- Needed: a pointer that shows the zero position of a welding robot's elbow, read by eye against a notched plate on the neighbouring arm.
- It mounts under a flat pad that faces down. Datum: the pad's centre, x forward, y to the left. Two M3 threads lie at x = ±9, y = 0.
- The notched plate's face lies at y = -66, with the notch centred on x = -21. The notch is 3 wide and covers the first 3 mm below the pad's face.
- At zero the tip points into the notch's middle. It must never touch the plate as the joint turns.
- A careless push of 10 N on the tip must not bend it for good.
- Spatter and dust; 4,000 a year.

Pad and notch lie at the same level, so the pointer can stay flat: one laser-cut piece of 2 mm stainless steel 304, with no bend to hold in tolerance. Two millimetres also fit within the notch's 3 mm.

A 32 × 12 foot takes two 3.4 holes, 18 apart. From its end a finger 10 wide runs sideways, centred on x = -21. It ends in a right-angled point at y = -65, which leaves 1 mm to the plate.

The finger stands 59 out from the foot. A push of 10 N gives 590 N mm on a section of 10 × 2² / 6 = 6.7 mm³, or 88 MPa. The steel yields at about 205 MPa, so the finger springs back.

The model, in CadQuery:

```python
"""Elbow pointer. x and y run from the pad's centre; the sheet's underside lies on z = 0, and the pad's face at z = 2."""

import cadquery as cq

SHOULDER_X, SHOULDER_Z = 155, 450
ARM_LENGTH = 614
CLEAR = {3: 3.4, 4: 4.5, 5: 5.5, 6: 6.6, 8: 9, 10: 11, 16: 18}

HEAD_MARK, HEAD_MARK_TOP = (112, -27), 562
MARK_HOLES = [(-9, 0), (9, 0)]
MARK_LENGTH, MARK_WIDTH, MARK_SHEET = 32, 12, 2
ELBOW_MARK, ELBOW_MARK_LOW = (-22, 32), -100
MARK_X = HEAD_MARK[0] - SHOULDER_X
ARM_MARKS = [((MARK_X, HEAD_MARK_TOP - SHOULDER_Z + MARK_LENGTH / 2), -42), ((MARK_X, ARM_LENGTH + ELBOW_MARK_LOW - MARK_LENGTH / 2), -36)]


def pointer(x, y):
    """Its tip lies at x, and ends 1 short of the mark that lies on y."""
    tip = y + MARK_SHEET + 1
    return (
        cq.Workplane("XY")
        .polyline([
            (x, tip),
            (x + 5, tip + 5),
            (x + 5, -MARK_WIDTH / 2),
            (MARK_LENGTH / 2, -MARK_WIDTH / 2),
            (MARK_LENGTH / 2, MARK_WIDTH / 2),
            (x - 5, MARK_WIDTH / 2),
            (x - 5, tip + 5),
        ])
        .close()
        .extrude(MARK_SHEET)
        .edges("|Z and (>X or >Y)")
        .fillet(2)
        .cut(cq.Workplane("XY").pushPoints(MARK_HOLES).circle(CLEAR[3] / 2).extrude(MARK_SHEET))
    )


result = pointer(MARK_X - ELBOW_MARK[0], ARM_MARKS[1][1] - ELBOW_MARK[1])
```
